A shaker's platform of 940 g circles at a throw of 1.5 mm and up to 1,500 rpm, and this part, turning with the driving shaft, must cancel that 1,410 g mm. It lies on a pulley of 24 mm radius around a 15 mm shaft collar, where two M4 x 12 screws come up from below through holes 18.5 mm from the axis, 45° either side of the direction opposite the throw, and reach 6 mm above the pulley's face; screws and holes already supply 47 g mm. The platform's bearing bosses pass 8.5 mm above that face, other pieces leave a swing radius of 44 mm, and 3,000 are needed a year in a dry housing.

About 1,360 g mm must come from a flat space, so density matters: steel, laser cut from 6 mm plate and zinc plated. Aluminium at this thickness would need a much larger radius than the room allows.

The shape is a half disc of 36 mm radius, since mass on the throw's own side would only work against it. A hub of 14 mm radius closes round the collar with 0.2 mm of play and centres the plate. Half disc less hub and holes gives (31,100 − 1,830 − 330) x 6 x 0.00785 = 1,363 g mm.

The two M4 threads are tapped in the plate itself. At 6 mm they use the full reach of the screws, whose ends finish flush, so no nuts stand up toward the platform. That leaves 2.5 mm under the passing bosses and 8 mm at the rim.

At top speed the plate pulls on its screws with only about 34 N.

The model, in build123d:

```python
"""Counterweight."""

from math import cos, radians, sin
from build123d import *

collar_d = 15
hub_d = 28
weight_r, weight_t = 36, 6  # 1,410 g mm, against 940 g on the throw
weight_screws = [(18.5 * sin(radians(a)), -18.5 * cos(radians(a))) for a in (-45, 45)]
CUT = Mode.SUBTRACT

with BuildPart() as weight:
    with BuildSketch() as sketch:
        Circle(weight_r)
        split(bisect_by=Plane.XZ)
        fillet(sketch.vertices().filter_by_position(Axis.Y, -1, 1), 3)
        Circle(hub_d / 2)
        Circle(collar_d / 2 + 0.2, mode=CUT)
        with Locations(*weight_screws):
            Circle(2, mode=CUT)
    extrude(amount=weight_t)

result = weight.part
```
